When a 600 A switch opens, its main fingers must not draw the arc. A second, sprung contact has to hold the blade for about 20 mm more and take the arc on two tungsten-copper buttons. Design the piece that carries the buttons.

Datum: the rear face of a copper strap 57 mm wide, level with its underside, on the blade's middle plane.
- An arc chamber is clamped flat behind the strap by M6 screws at ±16 mm, 45 mm up. It can stand up to 2 mm off the strap.
- The buttons, 12 mm across and 2 mm thick, touch both sides of the 6.35 mm blade, 60 mm down and 8.4 mm forward. Each presses with about 9 N.
- From 36 mm down, the chamber's cheeks leave 17 mm between them.
- The main fingers begin 18 mm forward.

The blade leaves rearward, thrown by a spring. The metal gets hot for moments and must keep its spring. 9,000 a year.

The contact must reach from a clamped joint down to both sides of the blade, and stay springy after heating. CuCr1Zr strip, 1.9 mm thick, conducts well and keeps its temper when warm. It is blanked, joggled and folded in dies, then silver plated.

The head is a flat plate, 48 mm wide, with two 6.6 mm holes, so the chamber's own screws hold it. It narrows to a 24 mm web, which passes below the strap's edge into a yoke 32 mm wide. The yoke's sides fold forward and become the legs, whose flat sides face the blade, so they can spring apart.

Each leg is joggled inward. At the buttons the legs are 10.35 mm apart inside, which is the blade and two buttons, and 14.15 mm over all, which leaves 1.4 mm to each cheek. They are 12 mm wide with round ends, to match the buttons. The tool sets them slightly inward for the 9 N, which is to be measured.

The model, in FreeCAD:

```python
"""Arcing contact. Is clamped between the jaw strap and the chamber; its web, 24 wide, takes the blade's blow at under 150 MPa.
Its sprung legs keep the current for 20 mm after the blade has left the fingers. Its back is y = 0."""

import math
import FreeCAD as App
import Part
from FreeCAD import Vector

T14 = 1.9
T_PLATE = 6.35
CORNER_GAP = 0.2
CLEAR = {6: 6.6, 8: 9, 10: 11, 12: 13.5}  # clearance holes
BUS_T = T_PLATE
ROTOR_Y = -258
ROTOR_H = 410
JAW_H = 745
STRAP_Y = -218
CHAMBER_BOLTS = [(-16, 45), (16, 45)]
BUTTON_T = 2
BUTTON_AT = (38, 275)
ARCING_T, ARCING_HEAD_W, ARCING_HEAD_Z, ARCING_LEG_W = T14, 48, (20, 57), 12
ARCING_YOKE_W, ARCING_YOKE_Z, ARCING_JOGGLE_Z = 32, (-15, -3), (-32, -19)


def polar(radius, angle, about=(0, 0)):
    return about[0] + radius * math.cos(math.radians(angle)), about[1] + radius * math.sin(math.radians(angle))


def heading(a, b):
    return math.degrees(math.atan2(b[1] - a[1], b[0] - a[0]))


def outline(points):
    """A closed sketch through (u, v) or (u, v, corner radius)."""
    corners = []
    for k, p in enumerate(points):
        here, radius = Vector(p[0], p[1], 0), p[2] if len(p) > 2 else 0
        if not radius:
            corners.append((here,))
            continue
        a, b = ((Vector(q[0], q[1], 0) - here).normalize() for q in (points[k - 1], points[(k + 1) % len(points)]))
        half = a.getAngle(b) / 2
        run = radius / math.tan(half)
        middle = here + (a + b).normalize() * (radius / math.sin(half) - radius)
        corners.append((here + a * run, middle, here + b * run))
    edges = []
    for this, following in zip(corners, corners[1:] + corners[:1]):
        if len(this) == 3:
            edges.append(Part.Arc(*this).toShape())
        if (following[0] - this[-1]).Length > 1e-6:
            edges.append(Part.LineSegment(this[-1], following[0]).toShape())
    return Part.Face(Part.Wire(edges))


def symmetric(points):
    """The points of a right half, after their mirror images."""
    return [(-u, *rest) for u, *rest in reversed(points)] + points


def bent(points, thick):
    """The section of a folded sheet: one face runs through the points, and the metal lies to its left. A third number is that bend's inside radius."""
    ways = [heading(a, b) for a, b in zip(points, points[1:])]
    near, far = [], []
    for p, before, after in zip(points, ways[:1] + ways, ways + ways[-1:]):
        turn = (after - before + 180) % 360 - 180
        inside = p[2] if len(p) > 2 else thick
        radii = (0, 0) if abs(turn) < 1e-6 else (inside + thick, inside) if turn > 0 else (inside, inside + thick)
        near.append((*p[:2], radii[0]))
        far.append((*polar(thick / math.cos(math.radians(turn / 2)), before + turn / 2 + 90, p), radii[1]))
    return outline(near + far[::-1])


def channel(wide, deep, thick):
    """A U with its back on v = 0, open toward +v, or toward -v if deep is negative."""
    side = math.copysign(wide / 2, deep)
    return bent([(-side, deep), (-side, 0), (side, 0), (side, deep)], thick)


def along_y(sketch, start, end):
    """Extrudes a sketch drawn in (x, z)."""
    face = sketch.rotated(Vector(0, 0, 0), Vector(1, 0, 0), 90)
    return face.translated(Vector(0, start, 0)).extrude(Vector(0, end - start, 0))


def along_z(sketch, start, end):
    """Extrudes a sketch drawn in (x, y)."""
    return sketch.translated(Vector(0, 0, start)).extrude(Vector(0, 0, end - start))


BUTTON = (ROTOR_Y + BUTTON_AT[0] - STRAP_Y - BUS_T - ARCING_T, ROTOR_H + BUTTON_AT[1] - JAW_H)  # from the arcing contact's back, and from the jaw

t, (y, z), leg, yoke = ARCING_T, BUTTON, ARCING_LEG_W / 2, ARCING_YOKE_W / 2
half, web = BUS_T / 2 + BUTTON_T + t, yoke - 2 * t - CORNER_GAP
head = [(web, ARCING_YOKE_Z[1]), (web, 0, 2), *((ARCING_HEAD_W / 2, up, 5) for up in ARCING_HEAD_Z)]
joggle = [(half, z), (half, ARCING_JOGGLE_Z[0]), (yoke, ARCING_JOGGLE_Z[1]), (yoke, ARCING_YOKE_Z[0])]

sprung = along_y(bent(joggle, t), y - leg, y + leg)
sprung = sprung.fuse(Part.makeCylinder(leg, t, Vector(half - t, y, z), Vector(1, 0, 0))).removeSplitter()
contact = sprung.multiFuse([
    sprung.mirror(Vector(0, 0, 0), Vector(1, 0, 0)),
    along_z(channel(ARCING_YOKE_W, y - leg, t), *ARCING_YOKE_Z),
    along_y(outline(symmetric(head)), -t, 0),
]).removeSplitter()
for u, v in CHAMBER_BOLTS:
    contact = contact.cut(Part.makeCylinder(CLEAR[6] / 2, t, Vector(u, -t, v), Vector(0, 1, 0)))

result = contact
Part.show(result)
```
